The rear end of a servo motor: it carries the rear bearing and houses encoder and wiring. Zero is its joint with the housing, plus is rearward; angles run from the right, seen from behind.

- Housing bore 80 mm, outline a cross 88 mm across with arms 55 mm wide; potting ends at -6.
- Bearing 32 mm, -4.5 to 5.5, carrying 124 N. Its ring must slide but not creep, -30 to 100 °C. A spring behind it needs 2 mm.
- Shaft and clip: 19 mm.
- Four M4 tie screws, 45.8 mm radius, at 60° and every 90°, reaching 7.
- Stator sockets pass through: 7 x 16.4 mm at radius 30, 54°; 4.6 x 7.4 mm at radius 29.5, 135°.
- Two connectors on top, axes 40 mm apart at 22, flanges 26 mm square, M3 screws on a 19.8 mm square, 15.8 mm spigots.
- Encoder 50 mm across; its mount, a spring plate, takes M3 screws 32 mm either side of the axis, at 22.
- M4 earth screw; removable cover at 35.5.
- Dustproof; 100 mm square; 10,000 a year.

A thin-walled box with posts, ribs and windows suits die casting, so it is A380, parted at the floor of the encoder room. Spigot and bearing seat are turned in one clamping to stay concentric.

The seat has 0.025 mm of play. Per degree, A380 shrinks by 21.8 millionths and bearing steel by 12, so from 20 to -30 °C it loses 32 x 50 x 9.8 / 1,000,000 = 0.016 mm. With a ring of the full 32 mm that leaves 0.009 mm in the middle of the seat's tolerance and 0.001 mm at the tight end, 0.008 mm smaller: very little, but the ring still slides. An O-ring in a groove at mid-seat keeps it from creeping. A second O-ring seals the spigot.

The connectors span 66 mm, so the block is 70.5 mm wide under a milled pad. The encoder's posts stand further out than its side walls allow, so ears widen it to 83 mm there. Ribs under the pad and in the corners give the M3 screws their thread.

The plate is only 3 mm thick at the tie screws. Bosses behind it, and a corner rib, make room for about 8 mm of thread. The socket windows leave 0.8 mm all round and flare toward the stator to lead the sockets in.

The model, in build123d:

```python
"""Rear shield. z runs rearward from the motor's mounting face: the joint with the housing, the brief's zero, is at z = 131."""

from math import cos, radians, sin, tan
from build123d import *

FLANGE = 89.4
TIE_R = 45.8
TIE_ANGLE = 60
STOCK, DRAFT, CORE_DRAFT, CAST_R = 0.4, 1, 3, 0.6  # of the die castings
SPIGOT_PLAY = 0.05  # 0.025 to 0.075 within the tolerances
SEAT_PLAY = 0.025  # lets the bearing's outer ring slide; 0.009 of it is left at -30 C, 0.001 at the tight end of the tolerance
LEAD_IN = 0.5
CORD_GROOVE_W = 2
CORD_GROOVE_DEPTH = 1.2
CORD_LAND = 2
M3 = 3
M4 = 4
M5 = 5
PITCH = {M3: 0.5, M4: 0.7, M5: 0.8}
DRILL_POINT = 140
BODY, LOBE, LOBE_R, BOLT_WAY_R = 88, 55, 2, 10
HOUSING_END_Z = 131
REAR_SPIGOT_Z, REAR_WALL_Z, FLOOR_Z, BLOCK_END_Z = 125.5, 130, 134, 166.5
BLOCK_W, BLOCK_WALL, PAD_Y = 70.5, 3.2, 43.6
EAR_W, EAR_H = 83, 28  # side ears of the rear block
REAR_HUB_D, SPRING_SEAT_Z, REAR_HUB_Z, REAR_SHAFT_HOLE = 40, 138.5, 141, 24
POST_D, POST_R, POST_Z, SPOT_FACE_D = 7.4, 32, 153, 10  # for the spring plate
EARTH_POST_D, EARTH_POST, EARTH_Z = 9.5, (0, 33), 143
SCREW_RIB_W, SCREW_RIB_Y, BOSS_R = 6.4, 36.2, 3.4  # under the connector and cover screws
COVER_SCREWS = [(30, 31.7), (-30, 31.7), (-22.3, -38.3), (22.3, -38.3)]
WINDOW_PLAY = 0.8  # round the stator's two sockets
COVER_TAP, POST_TAP, PAD_TAP, TIE_TAP, EARTH_TAP = 6, 7, 5.3, 8.2, 8  # thread depths
TIE_BOSS_D, SIDE_BOSS_H, UPPER_BOSS_H, BOSS_DRAFT = 8.4, 5, 8.5, 2  # for the tie bolts' threads: one behind each side lobe, one in the encoder room
REAR_BORE, REAR_OD, REAR_W, REAR_BEARING_Z = 12, 32, 10, 126.5  # bearing 6201
STATOR_D = 80
STATOR_ANGLE = 60
SWITCH_PIN_D = 0.7
PHASE_SOCKET = dict(r=30, angle=-6, thick=7, wide=16.4, ways=3, pitch=5, pin=1.6)
SENSOR_SOCKET = dict(r=29.5, angle=75, thick=4.6, wide=7.4, ways=2, pitch=2.5, pin=SWITCH_PIN_D)
CONNECTOR_X = 20
CONNECTOR_Z = 153
BASE_HOLES = 19.8
CABLE_HOLE = 16
ON_BASE = (Align.CENTER, Align.CENTER, Align.MIN)


def polar(r, angle, centre=(0, 0)):
    return centre[0] + r * cos(radians(angle)), centre[1] + r * sin(radians(angle))


def slope(angle, run):
    return run * tan(radians(angle))


def at_z(z):
    return Plane.XY.offset(z)


def mirrored(half):
    """A whole outline from its right half, top to bottom."""
    return half + [(-x, *rest) for x, *rest in reversed(half)]


TIES = [polar(TIE_R, TIE_ANGLE + 90 * k) for k in range(4)]
POSTS = [(POST_R, 0), (-POST_R, 0)]
BASE_SCREWS = [(i * BASE_HOLES / 2, j * BASE_HOLES / 2) for i in (-1, 1) for j in (-1, 1)]
PAD_SCREWS = [(side * CONNECTOR_X + x, CONNECTOR_Z + z) for side in (-1, 1) for x, z in BASE_SCREWS]


def outline(corners, plane=Plane.XY):
    """A face through corners (u, v) or (u, v, radius)."""
    clockwise = sum(a[0] * b[1] - a[1] * b[0] for a, b in zip(corners, corners[1:] + corners[:1])) < 0
    corners = corners[::-1] if clockwise else corners
    with BuildSketch(plane) as face:
        Polygon(*[c[:2] for c in corners], align=None)
        for u, v, r in (c for c in corners if len(c) > 2):
            fillet(face.vertices().sort_by_distance((u, v))[0], r)
    return face.sketch


def forward(sketch):
    """The same sketch, facing toward -z."""
    return Sketch([-face for face in sketch.faces()])


def section(corners):
    """The half section (radius, z) of a round piece."""
    return outline(corners, Plane.XZ)


def ring_section(outer_d, inner_d, z0, z1, chamfer_size=0):
    a, b, c = inner_d / 2, outer_d / 2, chamfer_size
    if not c:
        return section([(a, z0), (b, z0), (b, z1), (a, z1)])
    return section([(a, z0 + c), (a + c, z0), (b - c, z0), (b, z0 + c), (b, z1 - c), (b - c, z1), (a + c, z1), (a, z1 - c)])


def drill_depth(d, thread):
    """How deep the tap drill's full diameter goes."""
    return thread + 1.6 * PITCH[d]


def tapped_hole(d, thread):
    """A blind thread from z = 0 down, with the drill's point."""
    core, depth = (d - PITCH[d]) / 2, drill_depth(d, thread)
    with BuildPart() as hole:
        revolve(section([(0, 0), (d / 2, 0), (d / 2, -thread), (core, -thread), (core, -depth), (0, -depth - slope(90 - DRILL_POINT / 2, core))]), Axis.Z)
    return hole.part


def cross_corners():
    """The body's outline: four lobes, with room for the mounting bolts between them."""
    a, b = BODY / 2, LOBE / 2
    return mirrored([(b, a, LOBE_R), (b, b, BOLT_WAY_R), (a, b, LOBE_R), (a, -b, LOBE_R), (b, -b, BOLT_WAY_R), (b, -a, LOBE_R)])


def block_corners(inset, top):
    """The rear block's outline, drawn in by inset."""
    w, e, h, b, low = (v / 2 - inset for v in (BLOCK_W, EAR_W, EAR_H, LOBE, BODY))
    return mirrored([(w, top, 1), (w, h, 2.5), (e, h, 3), (e, -h, 3), (w, -h, 2.5), (w, -b, 1.4), (b, -b, 6), (b, -low, 2.5)])


BLOCK_INSET = slope(DRAFT, BLOCK_END_Z - FLOOR_Z)


def room_corners():
    """The encoder room at its mouth, with the ribs that take the connector and cover screws."""
    w, e, h, b, low = (v / 2 - BLOCK_INSET - BLOCK_WALL for v in (BLOCK_W, EAR_W, EAR_H, LOBE, BODY))
    roof, inner, outer = PAD_Y - 3.5, CONNECTOR_X - BASE_HOLES / 2, CONNECTOR_X + BASE_HOLES / 2 - M3
    left, right = inner - SCREW_RIB_W / 2, inner + SCREW_RIB_W / 2
    (_, upper), (foot_x, foot_y) = COVER_SCREWS[0], COVER_SCREWS[3]
    return mirrored([
        (left, roof, 2), (left, SCREW_RIB_Y, 1.5), (right, SCREW_RIB_Y, 1.5), (right, roof, 2),
        (outer, roof, 2), (outer, upper - BOSS_R, 2.5), (w, upper - BOSS_R, 2), (w, h, 3), (e, h, 2), (e, -h, 2), (w, -h, 3),
        (w, -b, 2), (b + 3, -b - 1, 4), (b, foot_y + BOSS_R, 2), (foot_x - BOSS_R, foot_y + BOSS_R, 3), (foot_x - BOSS_R, -low, 2)])


def rear_shield_casting():
    """As it leaves the die. It parts at the floor of the encoder room."""
    face, tip, mouth, top = HOUSING_END_Z - STOCK, REAR_SPIGOT_Z - STOCK, BLOCK_END_Z + STOCK, PAD_Y + BLOCK_INSET + 0.3
    spigot, hub, seat, hole = STATOR_D / 2 + STOCK, REAR_HUB_D / 2, REAR_OD / 2 - 0.3, REAR_SHAFT_HOLE / 2 - 0.3
    w, b, flare = BLOCK_W / 2, LOBE / 2, slope(2 * CORE_DRAFT, FLOOR_Z - REAR_WALL_Z + 1)
    with BuildPart() as shield:
        # a plate of the housing's outline, filled out to the block that carries the connectors
        extrude(forward(outline(mirrored([(w, top, 1), (w, b, 2.5), *cross_corners()[2:6]]), at_z(FLOOR_Z))), FLOOR_Z - face, taper=DRAFT)
        extrude(outline(block_corners(0, top), at_z(FLOOR_Z)), mouth - FLOOR_Z, taper=DRAFT)
        extrude(forward(outline(room_corners(), at_z(mouth))), mouth - FLOOR_Z, taper=1.5 * DRAFT, mode=Mode.SUBTRACT)
        # spigot and bearing hub
        revolve(section([(0, tip), (spigot - 0.2, tip), (spigot, face, CAST_R), (spigot + 1, face), (hub + 3, FLOOR_Z), (hub + 1, FLOOR_Z), (hub, REAR_HUB_Z), (0, REAR_HUB_Z)]), Axis.Z)
        revolve(section([(hub, tip), (36.6, tip), (36.2, REAR_WALL_Z, 1), (hub + 0.5, REAR_WALL_Z, 1)]), Axis.Z, mode=Mode.SUBTRACT)
        revolve(section([(0, tip), (seat, tip), (seat - STOCK, SPRING_SEAT_Z - STOCK, 0.8), (hole, SPRING_SEAT_Z - STOCK), (hole - 0.2, REAR_HUB_Z), (0, REAR_HUB_Z)]), Axis.Z, mode=Mode.SUBTRACT)
        # posts for the spring plate and the earth lug, each tied to its wall
        with BuildSketch(at_z(FLOOR_Z)):
            with PolarLocations(POST_R + 2.5, 2):
                SlotCenterToCenter(5, POST_D)
        extrude(amount=POST_Z + STOCK - FLOOR_Z, taper=BOSS_DRAFT)
        with BuildSketch(at_z(FLOOR_Z)):
            with Locations((EARTH_POST[0], EARTH_POST[1] + 2.5)):
                SlotCenterToCenter(5, EARTH_POST_D, rotation=90)
        extrude(amount=EARTH_Z + STOCK - FLOOR_Z, taper=CORE_DRAFT)
        floor = shield.faces().filter_by(Plane.XY).filter_by_position(Axis.Z, FLOOR_Z, FLOOR_Z).sort_by(SortBy.AREA)[-1]
        fillet(floor.edges(), CAST_R)
        # bosses for the tie bolts; the lower bolt ends in a cover screw's rib
        with BuildSketch(at_z(FLOOR_Z)):
            with Locations(TIES[0]):
                Circle(TIE_BOSS_D / 2)
        extrude(amount=UPPER_BOSS_H, taper=BOSS_DRAFT)
        with BuildSketch(at_z(FLOOR_Z)):
            with PolarLocations(0, 2), Locations((TIES[3][0] - 2, TIES[3][1])):
                SlotCenterToCenter(4, TIE_BOSS_D)
        extrude(amount=SIDE_BOSS_H, taper=BOSS_DRAFT)
        # windows for the stator's sockets, flared to lead them in
        with BuildSketch(at_z(REAR_WALL_Z - 1)):
            for socket in (PHASE_SOCKET, SENSOR_SOCKET):
                with PolarLocations(socket["r"], 1, STATOR_ANGLE + socket["angle"]):
                    RectangleRounded(socket["thick"] + 2 * (WINDOW_PLAY + flare), socket["wide"] + 2 * (WINDOW_PLAY + flare), 2)
        extrude(amount=FLOOR_Z - REAR_WALL_Z + 1, taper=2 * CORE_DRAFT, mode=Mode.SUBTRACT)
    return shield.part


SEAT_RING_Z = REAR_BEARING_Z + REAR_W / 2  # an O-ring in the seat keeps the sliding outer ring from creeping

spigot, seat, hole, c, far = (STATOR_D - SPIGOT_PLAY) / 2, (REAR_OD + SEAT_PLAY) / 2, REAR_SHAFT_HOLE / 2, LEAD_IN, FLANGE
tip, groove_z = REAR_SPIGOT_Z, REAR_SPIGOT_Z + CORD_LAND
pad = Plane((0, PAD_Y, 0), x_dir=(1, 0, 0), z_dir=(0, 1, 0))
with BuildPart() as shield:
    add(rear_shield_casting())
    # joint face, spigot, O-ring groove and bearing seat, turned in one clamping
    revolve(section([(0, tip - 1), (far, tip - 1), (far, HOUSING_END_Z), (spigot, HOUSING_END_Z), (spigot, tip + c), (spigot - c, tip), (seat + c, tip), (seat, tip + c),
                     (seat, SPRING_SEAT_Z), (hole, SPRING_SEAT_Z), (hole, REAR_HUB_Z + 1), (0, REAR_HUB_Z + 1)]), Axis.Z, mode=Mode.SUBTRACT)
    revolve(ring_section(far, STATOR_D - 2 * CORD_GROOVE_DEPTH, groove_z, groove_z + CORD_GROOVE_W), Axis.Z, mode=Mode.SUBTRACT)
    revolve(ring_section(REAR_OD + 2 * CORD_GROOVE_DEPTH, REAR_BORE, SEAT_RING_Z - CORD_GROOVE_W / 2, SEAT_RING_Z + CORD_GROOVE_W / 2), Axis.Z, mode=Mode.SUBTRACT)
    # milled: gasket face, connector pad and the tops of the posts
    split(bisect_by=at_z(BLOCK_END_Z), keep=Keep.BOTTOM)
    split(bisect_by=pad, keep=Keep.BOTTOM)
    with Locations(*[(*spot, POST_Z) for spot in POSTS], (*EARTH_POST, EARTH_Z)):
        Cylinder(SPOT_FACE_D / 2, 1, align=ON_BASE, mode=Mode.SUBTRACT)
    with Locations(pad), Locations(*[(side * CONNECTOR_X, -CONNECTOR_Z) for side in (-1, 1)]):
        Hole(CABLE_HOLE / 2, PAD_Y - SCREW_RIB_Y + 1.5)
    for plane, spots, d, thread in (
            (pad, [(x, -z) for x, z in PAD_SCREWS], M3, PAD_TAP),
            (at_z(BLOCK_END_Z), COVER_SCREWS, M3, COVER_TAP),
            (at_z(POST_Z), POSTS, M3, POST_TAP),
            (at_z(EARTH_Z), [EARTH_POST], M4, EARTH_TAP),
            (Plane((0, 0, HOUSING_END_Z), x_dir=(1, 0, 0), z_dir=(0, 0, -1)), [(x, -y) for x, y in TIES], M4, TIE_TAP)):
        with Locations(plane), Locations(*spots):
            add(tapped_hole(d, thread), mode=Mode.SUBTRACT)

result = shield.part
```
